A dicing saw finds its height by letting the blade touch the chuck, which closes a 12 V circuit. The chuck must therefore be insulated from the rotary table below, without losing its level: the blade ends its cut within 0.1 mm of tape, under a wafer 200 mm across.

Datum: the top of the table's flange, 130 mm across, on its axis. The flange has its own seal round a 9 mm vacuum hole. The steel cross that carries the chuck begins 6.4 mm higher. Its hub is also 130 mm across, and its underside is flat, with no room for a seal; that joint needs an O-ring 10 x 1.5. A 3 mm contact probe rises through the middle.

Four M5 screws at a radius of 52 mm clamp the stack with 600 N each. Plastic sleeves of 7.9 mm round them reach down to 3.5 mm above the flange.

Wet surroundings, -0.7 bar inside. 150 a year; no press tool may be made.

This plate is part of the height reference, so it must be stiff and parallel as well as insulating. A wedge of 10 µm over its 130 mm would become 15 µm over the wafer, out of 100 µm of tape. Alumina doesn't creep under the screws or swell in water as a plastic would.

The blank is pressed and fired, and both faces are ground parallel at 6.4 mm. Whether the supplier can press it with a tool he already has is still to be confirmed.

It is 130 mm across, like its neighbours, so the load passes straight through: 4 x 600 N / 13,000 mm² = 0.18 MPa, all in compression.

The 9 mm bore continues the vacuum way and leaves 3 mm round the probe. Only the top face has a seal seat, 13 mm wide and 1.15 mm deep, because the flange has its own below. It squeezes the 1.5 mm cord by 23%.

Four holes of 8.5 mm clear the sleeves by 0.3 mm all round.

The model, in CadQuery:

```python
"""Insulator."""

import cadquery as cq

SEAL_SEAT_D = 13
SEAL_DEPTH = 1.15

INSULATOR_Z = 839
CROSS_Z = 845.4
STACK_D = 130
VACUUM_D = 9
STACK_BOLT_R = 52
STACK_HOLE = 8.5

room = CROSS_Z - INSULATOR_Z
result = (
    cq.Workplane("XY")
    .circle(STACK_D / 2)
    .circle(VACUUM_D / 2)
    .extrude(room)
    .cut(cq.Workplane("XY", origin=(0, 0, room - SEAL_DEPTH)).circle(SEAL_SEAT_D / 2).extrude(SEAL_DEPTH))
    .cut(cq.Workplane("XY").polarArray(STACK_BOLT_R, 45, 360, 4).circle(STACK_HOLE / 2).extrude(room))
)
```
